A side cover is needed for the right rear of a mower. Coordinates are x forward, z up, in mm.

The frame's top line runs from (−470, 519) up to a ridge at (−12, 604), then down forward at 14°. The side plate's top edge is at z 335. The battery box lies between x −470 and −278. It needs cooling air from this side, and a charging socket at (−297, 461): body 19.7 wide × 21.7 high, M3 screws 24 to each side.

M5 threads, their heads all in one plane, are at (86, 569), (−24, 592), (−130, 572), (−256, 549), (−380, 526), (−460, 500), (−460, 413) and (−460, 314).

Leave a gearbox's round top, radius 50 about (−180, 366), open to the air. Below z 430 a lift actuator stands into your plane from x 55 forward. Rain, hosing and knocks. 400 a year.

All eight threads lie in one plane, so a flat sheet does the job. It is 1.5 mm DC01, laser-cut and painted, with no folds.

The upper edge follows the frame's top line to x 124. From there the front edge runs back and down to (−30, 304), which clears the actuator. Between x −262 and −112 the lower edge stays 3 mm above the side plate. Behind x −278 it drops to z 297, so the sheet laps over the plate beside the battery box.

If the sheet ended above the plate in front too, its lower front corner would hang free, 254 mm below the nearest screw. Taken as a strip 150 mm wide and 230 mm long, it would give 50 × 230³ / (3 × 210 000 × 42) = 23 mm under a push of 50 N, and a harder knock would leave it bent. So from x −112 forward the lower edge comes down to z 304, over the side plate, with a ninth 6 mm hole at (−60, 314). Held at both ends, 280 mm apart, the strip gives 50 × 280³ / (48 × 210 000 × 42) = 2.6 mm. The side plate's designer is asked for an M5 thread there, its head in the plane of the others.

An arch of 55 mm radius leaves 5 mm round the gearbox's top. Three slanting slashes, 68 to 91 mm long, let air into the box. They are narrow, so a hand can't enter, but a hose jet can, and the devices inside need their own sealing.

The screw holes are 6 mm for M5, which takes up welding scatter in the frame.

The part in CadQuery (millimetres):

```python
"""Right panel. The brief's x and z are x and y here; the inner face is z = 0, and the outside is toward +z."""

import math
import cadquery as cq

SKIN = 1.5  # hood, cover, lid and side panels
CLEAR = {3: 3.4, 4: 4.5, 5: 6, 6: 6.6, 8: 9, 10: 11}  # clearance holes
REAR_X = -470
TAIL_Z = 297
FLANGE_GAP = (-262, -112)  # the rail's flange stops here for the gearbox
RIDGE_X, RIDGE_Z, FRONT_SLOPE, REAR_SLOPE = -12, 604, 14, 10.5
FRONT = cq.Location((RIDGE_X, 0, RIDGE_Z), (0, FRONT_SLOPE, 0))  # along the top of the front rails
REAR = cq.Location((RIDGE_X, 0, RIDGE_Z), (0, -REAR_SLOPE, 0))  # along the top of the rear rails
REAR_RAIL_L = (RIDGE_X - REAR_X) / math.cos(math.radians(REAR_SLOPE))
REAR_TOP = (REAR * cq.Location((-REAR_RAIL_L, 0, 0))).toTuple()[0][2]
PANEL_EDGE = 10  # from a side panel's edge to its screws
PANEL_FRONT_U, PANEL_REAR_U, PANEL_POST_Z, TAIL_SCREW = (104,), (-14, -122, -250, -376), (500, 413), (REAR_X + PANEL_EDGE, 314)
PANEL_TIP_U, PANEL_LOW_X, PANEL_LOW_Z = 140, -30, 338
LAP_SCREW = (-60, 314)  # holds the lower front corner to the side plate
LAP_Z = LAP_SCREW[1] - PANEL_EDGE
ARCH_R = 55
CLAWS = (((-392, 472), (-322, 414)), ((-402, 438), (-320, 404)), ((-408, 402), (-342, 384)))  # vent slashes
SOCKET_X = -297
SOCKET_Z = 461
SOCKET_W = 20
SOCKET_H = 22
SOCKET_PITCH = 48
BOX_X = -278
MOTOR_X = -180
MOTOR_Z = 366


def side_view(place):
    """x and z of a place."""
    x, _, z = place.toTuple()[0]
    return x, z


def outline(*corners):
    """A plate through corners (x, y, radius)."""
    plate = cq.Workplane("XY").polyline([corner[:2] for corner in corners]).close().extrude(SKIN)
    for x, y, radius in corners:
        plate = plate.edges("|Z").edges(cq.selectors.NearestToPointSelector((x, y, SKIN / 2))).fillet(radius)
    return plate


PANEL_SCREWS = [*[side_view(FRONT * cq.Location((u, 0, -PANEL_EDGE))) for u in PANEL_FRONT_U],
                *[side_view(REAR * cq.Location((u, 0, -PANEL_EDGE))) for u in PANEL_REAR_U],
                *[(REAR_X + PANEL_EDGE, z) for z in PANEL_POST_Z]]
socket = True

panel = outline((*side_view(FRONT * cq.Location((PANEL_TIP_U, 0, 0))), 1), (RIDGE_X, RIDGE_Z, 3), (REAR_X, REAR_TOP, 2), (REAR_X, TAIL_Z, 2),
                (BOX_X, TAIL_Z, 2), (FLANGE_GAP[0], PANEL_LOW_Z, 5), (FLANGE_GAP[1], PANEL_LOW_Z, 5), (FLANGE_GAP[1], LAP_Z, 2), (PANEL_LOW_X, LAP_Z, 2))

panel = panel.cut(
    cq.Workplane("XY", origin=(MOTOR_X, MOTOR_Z, 0))
    .moveTo(-ARCH_R, -ARCH_R)
    .lineTo(-ARCH_R, 0)
    .threePointArc((0, ARCH_R), (ARCH_R, 0))
    .lineTo(ARCH_R, -ARCH_R)
    .close()
    .extrude(SKIN)
)

for (x0, z0), (x1, z1) in CLAWS:
    x, z = (x0 + x1) / 2, (z0 + z1) / 2
    panel = panel.cut(
        cq.Workplane("XY")
        .polyline([(x0, z0 + 1), (x0, z0 - 1), (x - 4, z - 2), (x1, z1 - 1), (x1, z1 + 1), (x + 4, z + 2)])
        .close()
        .extrude(SKIN)
    )

panel = panel.cut(cq.Workplane("XY").pushPoints([*PANEL_SCREWS, TAIL_SCREW, LAP_SCREW]).circle(CLEAR[5] / 2).extrude(SKIN))

if socket:
    panel = panel.cut(
        cq.Workplane("XY", origin=(SOCKET_X, SOCKET_Z, 0))
        .rect(SOCKET_W, SOCKET_H)
        .extrude(SKIN)
    ).cut(
        cq.Workplane("XY", origin=(SOCKET_X, SOCKET_Z, 0))
        .pushPoints([(-SOCKET_PITCH / 2, 0), (SOCKET_PITCH / 2, 0)])
        .circle(CLEAR[3] / 2)
        .extrude(SKIN)
    )

result = panel
```
